Goods held in a robot hand's fist press against this shell, which also covers the finger motors: four fingers together can push with about 50 N. Coordinates run from the wrist end, X to the knuckles, Y to the thumb and Z out of the back. The shell meets the back half at z = −2.2 mm, a wrist neck 44 mm wide at x = 0, and the underside of a 3 mm plate at z = −4.7; 2.2 mm tapping screws, 9.5 mm long, must pass through it and the plate at (72.5, 0), (38, 4) and (11, −20) into the back half, while 12 mm motors behind the knuckles reach down to z = −17 and the thumb's root swings from 20° to 90° about a line along X at y = 20, z = 0, between x = 4 and 53. The yearly need is 200, for dusty indoor benches.

The thumb decides this shape. Its root sweeps through the corner of the palm, so I cut that corner away to the swept form. What remains is an irregular shell with deep bosses. Alone it does not keep dust out: no wall closes the cut, which is open from the wrist to x = 55 and from y = 7.5 outward, and bares the last 4 mm of the index finger's motor, its leads and those of the middle finger's motor. The front edge is open too, by 3 mm or more under the knuckles. A wall here can't close the cut, because the thumb's root swings through it and the leads of the thumb's motor pass there. So I ask the hand's designer for a piece that the hand doesn't have yet: a thin elastic glove over the whole hand, of 0.2 mm nitrile, tight round the neck, with 35 mm of slack at the thumb: where that leaves the palm, 25 mm from its axis, the 70° swing moves it 31 mm. Until that glove is made and fitted, the hand is not fit for a dusty bench. This shell leaves room for its folds. The thumb's root comes in to y = 9.7 and forward to x = 52.5, so edges at y = 9 and x = 53 would leave 0.7 mm or less, and slack creased into four layers, 0.8 mm thick, would jam there. I cut the edges back to y = 7.5 and x = 55, which leaves about 2 mm at both. The back half carries on the front edge above the seam, and I ask its designer to cut it back by the same 2 mm. Deeper in, the end of the index finger's motor stands 0.9 mm from the root's path, but the knuckle that the root turns on has a lower corner, at y = 27 and z = −17.2, only 0.7 mm from it. Four layers would jam there too, so I ask the hand's designer for a 1 mm chamfer on that corner, which leaves 1.1 mm. Whether the slack stays free through the whole swing must be tried with the first glove. The glove wears on the goods, and must be changed as soon as it tears. I print the shell in PA12 powder, which needs no mould for 200 a year.

The surface drops to about z = −25 under the motors, which leaves them clear behind a 1.6 mm wall. Towards the wrist it draws in to the neck.

Three 6.4 mm bosses rise to the plate, so each screw clamps shell, plate and back half in one stack. The heads sit in 4.6 mm wells, on floors 2 mm thick. Of the 9.5 mm screw, 2 mm lies in this shell and 3 mm in the plate, and 4.5 mm is left to bite in the back half. The wells also keep the heads away from whatever the hand is holding.

The part in build123d (millimetres):

```python
"""Hand palm."""

import functools
import math
from types import SimpleNamespace as Sizes
from build123d import *

X_OUT = dict(x_dir=(0, 0, 1), z_dir=(1, 0, 0))
PALM_ROWS = ((0, -17, 0, 17, 22, 2.4), (11, -19, 11, 16.5, 32, 2.8), (32, -22, 32, 19, 38, 2.9), (58, -25, 58, 18, 41, 3.2), (74, -25, 74, 15, 42, 3.8), (84, -22, 84, 13, 41.5, 4.6))
PALM_WALL, PALM_SEAM = 1.6, -2.2
FRAME = Sizes(low=-4.7, t=3, half=24, front=67, tenon=-13, tenon_half=10, play=0.15)
SHELL_SCREWS = ((72.5, 0), (38, 4), (11, -20))
FINGERS = {"index": (92, 28.5, 63), "middle": (98, 9.5, 67), "ring": (98, -9.5, 98), "little": (91, -28.5, 98)}  # knuckle x, y, and bend
SWING_AT = (24, 20, 0)
GEARMOTOR = Sizes(d=12, length=28, face=-13, pilot=5, shaft=3, flat=1.2, shaft_length=15, screws=4.5)
KNUCKLE = Sizes(back=-9, front=8.2, left=-8.3, right=10.3, gap=(-6.25, 7.8), milled=-7.5, relief=0.3, hood=8.9, tab=-21.5, tab_top=1.3, screws=((-17.5, -4.5), (-17.5, 4.5)))
DOWN = (Align.CENTER, Align.CENTER, Align.MAX)


def polar(r, angle):
    return r * math.cos(math.radians(angle)), r * math.sin(math.radians(angle))


def circle_of(pcd, count, start=0):
    return [polar(pcd / 2, start + k * 360 / count) for k in range(count)]


def turned(profile, plane=Plane.XY, mode=Mode.ADD):
    """Revolves (r, z) points about the plane's normal."""
    section = Face(Wire.make_polygon([plane.from_local_coords((r, 0, z)) for r, z in profile]))
    revolve(section, Axis(plane.origin, plane.z_dir), mode=mode)


def holes(plane, spots, d, depth):
    """Plain holes that go into the face on this plane."""
    with Locations(*(plane.location * Pos(u, v) for u, v, *_ in spots)):
        Cylinder(d / 2, depth, align=DOWN, mode=Mode.SUBTRACT)


def outline(points, plane=Plane.XY):
    """A face through points (u, v) or (u, v, corner radius)."""
    face = Face(Wire.make_polygon([(u, v, 0) for u, v, *_ in points]))
    for u, v, *radius in points:
        if radius:
            face = face.fillet_2d(radius[0], [face.vertices().sort_by_distance((u, v, 0))[0]])
    return plane * face


def sections(rows, inset, full_both, count=24):
    """Points on the half sections (Y above 0) of a fair surface that the rows control, moved inward by inset."""
    for _ in range(2):
        cuts = [[p + (q - p) * t for p, q in zip(a, b)] for a, b in zip(rows, rows[1:]) for t in (0.25, 0.75)]
        rows = [rows[0], *cuts[1:-1], rows[-1]]
    rings = []
    for x0, z0, x1, z1, depth, full, *lean in rows:
        middle, half, ring = Vector(x0 + x1, 0, z0 + z1) / 2, Vector(x1 - x0, 0, z1 - z0) / 2, []
        for u, v in circle_of(2, 2 * count):
            n = full if u > 0 or full_both else 2
            size = (abs(u) ** n + abs(v) ** n) ** (1 / n)
            ring.append(middle + (half * u + Vector(0, depth * v, 0)) / size - half.normalized() * sum(lean) * (1 - (u / size) ** 2))
        rings.append(ring)
    net = []
    for k, ring in enumerate(rings):
        middle, points = (ring[0] + ring[count]) / 2, []
        for i, p in enumerate(ring[:count + 1]):
            along = rings[k + 1][i] - rings[k - 1][i] if 0 < k < len(rings) - 1 else (ring[0] - middle).cross(Vector(0, 1, 0))
            normal = along.cross(ring[i + 1] - ring[i - 1]).normalized()
            points.append(p + normal * math.copysign(1, normal.dot(middle - p)) * inset)
        net.append(points)
    return net


@functools.cache
def skin(rows, inset=0, full_both=False):
    """The solid inside the surface through the rows' sections."""
    half = Face.make_surface_from_array_of_points(sections(rows, inset, full_both), tol=0.04, min_deg=3, max_deg=3)
    sides = [half, half.mirror(Plane.XZ)]
    mouths = half.edges().sort_by(Axis.Y)[-2:]
    return Solid(Shell(sides + [Face(Wire([edge, edge.mirror(Plane.XZ)])) for edge in mouths]))


def side_view(points, y0, y1, mode=Mode.ADD):
    """Extrudes an (x, z) outline from y0 to y1."""
    extrude(outline(points, Plane.XZ.offset(-y0)), amount=y1 - y0, dir=(0, 1, 0), mode=mode)


def hand_shell(keep, boss_end):
    """One half of the palm's skin, with bosses that reach to the frame."""
    way, (x, y, _) = 1 if keep == Keep.TOP else -1, SWING_AT
    with BuildPart() as part:
        add(skin(PALM_ROWS, 0, True))
        with BuildPart(mode=Mode.SUBTRACT):
            add(skin(PALM_ROWS, PALM_WALL, True))
            holes(Plane.XY.offset(boss_end + 15 + 15 * way), SHELL_SCREWS, 6.4, 30)
        split(bisect_by=Plane.XY.offset(PALM_SEAM), keep=keep)
        for knuckle_x, knuckle_y, _ in FINGERS.values():  # the knuckles stand in the front edge
            side_view([(knuckle_x + GEARMOTOR.face - 0.5, -30), (110, -30), (110, 30), (knuckle_x + GEARMOTOR.face - 0.5, 30)],
                      knuckle_y + KNUCKLE.left - 0.5 - 9 * (knuckle_y < -10), knuckle_y + KNUCKLE.right + 0.5 + 9 * (knuckle_y > 10), Mode.SUBTRACT)
        side_view([(-1, -30), (x + 7, -30), (x + 7, 3), (x - 7, 3), (x - 7, PALM_SEAM), (-1, PALM_SEAM)], y - 4, 50, Mode.SUBTRACT)  # the thumb base swings here
        side_view([(-1, -30), (x + 31, -30), (x + 31, -16.5), (x + 12, -15), (x + 7, -12), (5, -12), (-1, -9)], y - 12.5, 50, Mode.SUBTRACT)  # with about 2 mm beside and before the thumb base for a glove's folds
        with BuildPart(mode=Mode.SUBTRACT):
            turned([(10, -21), (40, -21), (40, 31), (22, 31), (18.5, 27.5), (15, 12)], Plane(SWING_AT, **X_OUT))
            side_view([(0, -30), (60, -30), (60, 1), (0, 1)], y, 60, Mode.INTERSECT)
    return part.part


SHELL_GRIP = 2

with BuildPart() as part:
    add(hand_shell(Keep.BOTTOM, FRAME.low))
    holes(Plane.XY.offset(FRAME.low), SHELL_SCREWS, 2.5, 25)
    holes(Plane.XY.offset(FRAME.low - SHELL_GRIP), SHELL_SCREWS, 4.6, 25)

result = part.part
```
